- Closes the middle of a pool cleaner's wheel and hides the screw that holds it. The owner removes it to change the bearing.
- Heights are from the chassis side, outward; radii are from the axle.
- The wheel has a flat seat at 54 mm, from radius 32.4 to 36.5, round a bore of 32.4 radius.
- Deeper in, a plate lies between 46 and 48.5 mm. Two opposite windows in it run from radius 25.4 to 28.1 and are 12.6 mm wide.
- A notch in the seat, 5.2 mm wide and 1.1 mm deep, admits a screwdriver blade. It runs from radius 33.5 to 38.6, out through the seat's edge, 9 degrees round from the middle of a window.
- The screw head is 8 mm across and ends at 54.8.
- The track's outer edge runs at 61 mm. Cap and track scrape along pool walls.
- Sun and chlorine; 160,000 a year.

The owner must get this off and back on, so it snaps in and needs no screw. Two hooks, 12 mm wide, pass through the plate's windows and catch 0.7 mm under it. Each barb has a ramp on both sides: one for pressing the cap in, one that lets it release when a blade levers at the notch.

I mould it in ASA, which stands sun and is stiff enough for a disc about 1.9 mm thick. A collar of 32.1 mm radius enters the bore and centres the cap. The rim, 72 mm across, rests on the seat and covers the inner part of the notch.

A small dome in the middle rises to 61 mm, level with the track's edge, so the cap isn't the first thing to meet a wall. Its underside lies at 59 mm there, 4 mm clear of the screw head.

The model, in build123d:

```python
"""Hub cap."""

import math
from build123d import *

WHEEL_FACE_Z = 46
WHEEL_CAP_Z = 54
CAP_R, CAP_HOOK_R = 36, 28


def point(axis, u, v, at):
    """The point (u, v) of a sketch that lies square to the axis: (y, z) for x, (x, z) for y, (x, y) for z."""
    return Vector({"x": (at, u, v), "y": (u, at, v), "z": (u, v, at)}[axis])


def slope(degrees):
    return math.tan(math.radians(degrees))


def inset(points, by):
    """The outline moved inward; a third number is a corner's radius."""
    flat = [Vector(p[:2]) for p in points]
    hand = math.copysign(1, sum(a.cross(b).Z for a, b in zip(flat, flat[1:] + flat[:1])))
    moved = []
    for before, here, after, given in zip(flat[-1:] + flat, flat, flat[1:] + flat[:1], points):
        a, b = (here - before).normalized(), (after - here).normalized()
        shift = Vector(-a.Y - b.Y, a.X + b.X) * (hand * by / (1 + a.dot(b)))
        radius = given[2] if len(given) > 2 else 0
        moved.append((here.X + shift.X, here.Y + shift.Y, radius and max(radius - by * math.copysign(1, hand * a.cross(b).Z), 0.4)))
    return moved


def outline(axis, points, at):
    """A closed wire through the points, with their corner radii."""
    flat, corners = [point(axis, *p[:2], at) for p in points], []
    for before, here, after, given in zip(flat[-1:] + flat, flat, flat[1:] + flat[:1], points):
        radius = given[2] if len(given) > 2 else 0
        a, b = (before - here).normalized(), (after - here).normalized()
        half = math.radians(a.get_angle(b)) / 2
        corners.append([here + a * (radius / math.tan(half)), here + (a + b).normalized() * (radius / math.sin(half) - radius), here + b * (radius / math.tan(half))] if radius else [here])
    edges = []
    for corner, following in zip(corners, corners[1:] + corners[:1]):
        edges += [Edge.make_three_point_arc(*corner)] if len(corner) == 3 else []
        edges.append(Edge.make_line(corner[-1], following[0]))
    return Wire(edges)


def stack(axis, *levels):
    """A ruled loft through (place, outline) pairs."""
    return Solid.make_loft([outline(axis, points, at) for at, points in levels], ruled=True)


def prism(axis, points, start, end, draft=0):
    """An outline extruded from start to end; draft narrows it on the way."""
    if draft:
        return stack(axis, (start, points), (end, inset(points, abs(end - start) * slope(draft))))
    return Solid.extrude(Face(outline(axis, points, start)), point(axis, 0, 0, end - start))


def around(solid, count, first=0):
    return [solid.rotate(Axis.Z, first + 360 * k / count) for k in range(count)]


cap, hook = WHEEL_CAP_Z, CAP_HOOK_R
with BuildPart() as hub_cap:
    with BuildSketch(Plane.XZ):
        with BuildLine():
            Polyline((11, cap + 3.3), (31, cap + 2.4), (30.9, cap - 3), (32.1, cap - 3), (32.2, cap), (CAP_R, cap), (CAP_R - 0.2, cap + 1.8), (32, cap + 4.2), (11.5, cap + 5.2))
            RadiusArc((11.5, cap + 5.2), (1.5, cap + 7), -38)
            Polyline((1.5, cap + 7), (0, cap + 7), (0, cap + 5), (1.5, cap + 5))
            RadiusArc((1.5, cap + 5), (11, cap + 3.3), 36)
        make_face()
    revolve(axis=Axis.Z)
    barb = [(hook - 0.4, WHEEL_FACE_Z - 3.6), (hook + 0.8, WHEEL_FACE_Z - 1.2), (hook + 0.8, WHEEL_FACE_Z - 0.6), (hook, WHEEL_FACE_Z - 0.05)]  # with a ramp each way
    arm = [(hook - 1.5, cap + 3.3), (hook - 1.3, barb[0][1]), *barb, (hook, cap - 3.4), (hook + 0.8, cap - 3.4), (hook + 0.9, cap + 3.3)]
    add(around(prism("y", arm, -6, 6), 2))  # snap hooks

result = hub_cap.part
```
